Needed: 20,000 cross bars a year for a bicycle stand. A rear tyre rolls onto the bar and rests there, and its weight works the stand's grip.

- Two steel plates, 2 mm thick and 78 mm apart inside, carry the bar in 8.3 mm holes.
- Outside them the stand's base leaves 85.2 mm between its walls. The bar must not rub there or fall out.
- The bar should also keep the plates from closing in.
- Load: 400 N from the tyre at mid-span.
- Wet, dirty tyres.

As a beam on two supports, the bar sees 400 x 78 / 4 = 7.8 Nm. At 12 mm diameter that is 46 MPa, which plain low-carbon steel carries easily.

The ends are reduced to 8 mm, and the shoulders, 78 mm apart, hold the plates at their distance. Each end is 3 mm long: it passes through the plate and stands out by 1 mm. The whole bar is 84 mm long, so it has 0.6 mm of play to each wall. The shoulders trap it between the plates, so it needs no nuts or clips.

A round bar with two stepped ends is a simple job for cold forming from wire, which wastes no steel. I use C10C, made for this, and plate it with zinc against the wet.

The model, in CadQuery:

```python
"""Treadle. The tyre rests on it, and so works the stand's grip"""

import cadquery as cq

INNER_HALF = 39
SHEET = 2
TREADLE_D = 12

TREADLE_PROFILE = [
    (4, -INNER_HALF - SHEET - 1),
    (4, -INNER_HALF),
    (TREADLE_D / 2, -INNER_HALF),
    (TREADLE_D / 2, INNER_HALF),
    (4, INNER_HALF),
    (4, INNER_HALF + SHEET + 1),
]
bore = [(0, TREADLE_PROFILE[0][1]), (0, TREADLE_PROFILE[-1][1])]

result = (
    cq.Workplane("XZ")
    .polyline(TREADLE_PROFILE + bore[::-1])
    .close()
    .revolve(360, (0, 0), (0, 1))
)
```
